- Keeps water out between a motor's power socket and the metal box under it, IP67, with splashes of oil.
- Datum: centre of the socket.
- Box top: flat, 38.5 mm square, with a 29.5 mm hole.
- Socket: flange 38.1 mm square with 4 mm corner radii, and a 28.6 mm tail through the hole.
- Four M3 screws on a 29.4 mm square. Each passes through a metal ring of 6.2 mm outside and 1.5 mm height, which sets the joint's gap. This part should hold the rings while the joint is put together.
- The box must open for service.
- 20,000 a year.

Oil and water together point to nitrile rubber. The shape is flat, so it is cut from sheet with a steel-rule die, which costs little.

The metal rings fix the gap at 1.5 mm. Sheet of 2 mm is then squeezed by a quarter, however hard the screws are tightened, and sheet that comes 0.2 mm thin still gets a sixth.

The outline is 38.5 mm square with 4 mm corners, so it covers the whole of the flange. The middle hole is 29.5 mm, like the box's, and stays clear of the tail. The screw holes are 6 mm for rings of 6.2 mm, so the rubber grips the rings and they can't drop out at assembly. Between each screw hole and the middle one 3 mm of rubber is left, the narrowest part of the seal.

CAD program (build123d, mm):

```python
"""Socket gasket."""

from build123d import *

GASKET_T = 2
GASKET_HOLE_D = 6
BOX_HOLE_D = 29.5
SOCKET_FLANGE_R = 4
SOCKET_HOLES = 29.4
SOCKET_GASKET = 38.5
CORNERS = ((1, 1), (-1, 1), (-1, -1), (1, -1))
SOCKET_POINTS = [(i * SOCKET_HOLES / 2, j * SOCKET_HOLES / 2) for i, j in CORNERS]

with BuildPart() as gasket:
    with BuildSketch():
        RectangleRounded(SOCKET_GASKET, SOCKET_GASKET, SOCKET_FLANGE_R)
        Circle(BOX_HOLE_D / 2, mode=Mode.SUBTRACT)
        with Locations(SOCKET_POINTS):
            Circle(GASKET_HOLE_D / 2, mode=Mode.SUBTRACT)
    extrude(amount=GASKET_T)

result = gasket.part
```
